Give the nose of a flooded underwater vehicle at least 2.5 kg of lift, placed high so that the vehicle stays upright. The block stands between a cross frame, whose face is the datum, and a second block 90 mm behind it; two 8 mm tie rods at 150 mm each side of the hull's axis and 46 mm above it run through and clamp the stack. Over it lies a formed plastic fairing, whose inside radius grows from 213 mm at the datum to 230 mm at 90 mm. A cable and the battery lie below, so the block must end at least 10 mm above the hull's axis. It works in sea water at 46 MPa. Four are needed a year.

At 46 MPa ordinary foam collapses, so this is syntactic foam rated for 4,500 m, at 0.52 kg a litre. It comes as cast slabs, and at four a year cutting the shape on a router beats casting it in a mould.

The block is 90 mm long and fills the space between its neighbours, so the rods can clamp it. Its back follows the fairing 2 mm inside it, because a formed plastic sheet is never exact. The flat floor lies 30 mm above the axis. Lower foam would lift too, but would do less to keep the vehicle upright; this height still leaves 11.5 mm under the 9 mm rod holes.

That makes 5.6 litres: 5.6 × (1.025 − 0.52) = 2.8 kg of lift.

The model, in OpenSCAD:

```openscad
// Nose buoyancy block A.

$fn = 360;

HULL_R = 266.5;
WALL = 5;
NOSE_ARCS = [[50, 37], [175, 20.5], [1090, 21]];  // radius and turn of each arc; a last one runs out into the cylinder
NOSE_FRAMES = [200, 400, 600, 800];
FRAME_T = 20;
TIE_HOLE_D = 9;
TIE_Y = 150;
TIE_Z = 46;
NOSE_FOAM_Z = 30;
FOAM_GAP = 2;
NOSE_SLAB = (NOSE_FRAMES[1] - NOSE_FRAMES[0] - FRAME_T) / 2;
NOSE_SLABS = [for (x = [NOSE_FRAMES[1], NOSE_FRAMES[2]], k = [0, 1]) x + FRAME_T / 2 + k * NOSE_SLAB];
SIDES = [-1, 1];
ARC_STEPS = 48;
eps = 1;

// Centre, radius, and first and last slope of each arc of the hull's outline.
function hull_arcs(k = 0, x = 0, r = 0, slope = 90) =
    let (
        last = k == len(NOSE_ARCS),
        radius = last ? (HULL_R - r) / (1 - cos(slope)) : NOSE_ARCS[k][0],
        end = last ? 0 : slope - NOSE_ARCS[k][1],
        cx = x + radius * sin(slope),
        cr = r - radius * cos(slope)
    )
    concat(
        [[cx, cr, radius, slope, end]],
        last ? [] : hull_arcs(k + 1, cx - radius * sin(end), cr + radius * cos(end), end)
    );

// The half section between two stations, from the axis to `inset` under the outside.
// Radius runs along x, stations along y.
module hull_section(inset, x0, x1, origin = 0) {
    arcs = hull_arcs();
    tail = arcs[len(arcs) - 1][0];
    outline = [
        for (arc = arcs, k = [0 : ARC_STEPS - 1])
            let (a = arc[3] + (arc[4] - arc[3]) * k / ARC_STEPS)
            [arc[1] + (arc[2] - inset) * cos(a), arc[0] - (arc[2] - inset) * sin(a)]
    ];

    translate([0, -origin])
        intersection() {
            polygon(concat(outline, [[HULL_R - inset, tail], [0, tail]]));
            translate([0, x0])
                square([2 * HULL_R, x1 - x0]);
        }
}

module foam_slab(x, length, floor_z = NOSE_FOAM_Z) {
    difference() {
        intersection() {
            rotate([0, 90, 0])
                rotate_extrude()
                    hull_section(WALL + FOAM_GAP, x, x + length, x);
            translate([-eps, -HULL_R, floor_z])
                cube([length + 2 * eps, 2 * HULL_R, HULL_R]);
        }
        for (side = SIDES)
            translate([-eps, side * TIE_Y, TIE_Z])
                rotate([0, 90, 0])
                    cylinder(d = TIE_HOLE_D, h = length + 2 * eps);
    }
}

foam_slab(NOSE_SLABS[0], NOSE_SLAB);
```
